Under the glass plate of a tape caster stand pairs of round posts, 11 mm across and 108 mm apart between centres. An M5 levelling screw enters the top of each post. We need a piece that joins the two post tops, so that they share sideways pushes of up to 10 N each. Taking the post tops as datum, the underside of each levelling screw's head is 7 mm up. A lock nut 2.5 mm high, 8 mm across flats, bears on the piece, and at least 1 mm must remain for lowering the screw. Water and slip may drip on it. Each machine has five pairs, so 250 are wanted a year.

This is a strap with two holes, so I saw it from 12.7 by 3 mm flat bar in 6061 and drill it in a jig. There is nothing to mill.

The height decides the thickness: 7 mm less the 2.5 mm nut and 1 mm for lowering leaves 3.5 mm, and 3 mm bar fits. The bar's width covers the whole 11 mm post and gives the nut a full seat.

The holes are 5.5 mm, 54 mm either side of the middle. That clearance on M5 lets both screws pass through the strap even when the posts stand slightly off. At 122 mm long it has 4.2 mm of metal beyond each hole. Aluminium stands the drips without paint under the nuts.

The part in CadQuery (millimetres):

```python
"""Stand tie."""

import cadquery as cq

POST_Y = 54
TIE_W = 12.7
TIE_T = 3
TIE_L = 122
CLEARANCE = {2: 2.4, 3: 3.4, 4: 4.5, 5: 5.5, 6: 6.6}

result = (
    cq.Workplane("XY")
    .rect(TIE_W, TIE_L)
    .extrude(TIE_T)
    .faces(">Z")
    .workplane(origin=(0, 0, TIE_T))
    .pushPoints([(0, s * POST_Y) for s in (-1, 1)])
    .hole(CLEARANCE[5])
)
```
